A small rotary encoder, driven by a toothed belt, measures how deep a soil testing rig has gone. This piece holds the encoder above a base plate and lets the belt be tightened. The datum is the encoder's axis, at its mounting face.

- Encoder: body 38 mm across and 32 mm long behind the face; a 20 mm spigot, 2 mm high, and the shaft in front; three M3 threads on a 30 mm circle, one of them at the top.
- Base plate: 28 mm below the axis, with two M5 threads 22 mm apart, 40 mm behind the face.
- Belt: runs in front to a pulley 60 mm to one side and 27 mm higher, and pulls with about 20 N. It needs at least 1.5 mm of adjustment each way.
- Closed housing, some damp. 60 a year.

With only 20 N to hold, a folded angle of 2 mm DC01 sheet is stiff enough. It is laser cut, bent once and zinc plated.

The upright face is 42 mm wide, just more than the encoder's body. A 20.2 mm hole centres the spigot, and three 3.4 mm holes take the M3 screws. The foot folds to the rear, under the body, and its underside is 28 mm below the axis, so the encoder comes to the right height without shims.

The foot reaches far enough back for its screws to lie 8 mm behind the encoder's body, where a driver gets at them from above. Their holes are slots, 5.5 mm wide with 2 mm of travel each way. They run sideways, because that is mostly where the belt pulls, and change its centre distance by about 1.8 mm each way.

CAD program (CadQuery, mm):

```python
"""Encoder bracket. The origin is on the encoder's axis at the front of the upright, 2 mm in front of the encoder's mounting face; y points up and z to the rear."""

import cadquery as cq

result = (
    cq.Workplane("YZ")
    .moveTo(21, 0)
    .lineTo(-24, 0)
    .tangentArcPoint((-28, 4), relative=False)
    .lineTo(-28, 48)
    .lineTo(-26, 48)
    .lineTo(-26, 4)
    .tangentArcPoint((-24, 2), relative=False)
    .lineTo(21, 2)
    .close()
    .extrude(21, both=True)
    .edges("|Z and >Y")
    .fillet(8)
    .copyWorkplane(cq.Workplane("XY"))
    .circle(20.2 / 2)
    .polarArray(30 / 2, 90, 360, 3)
    .circle(3.4 / 2)
    .cutBlind(2)
    .copyWorkplane(cq.Workplane("XZ", origin=(0, -20, 0)))
    .pushPoints([(-11, 42), (11, 42)])
    .slot2D(4 + 5.5, 5.5)
    .cutBlind(10)  # to tension the belt
)
```
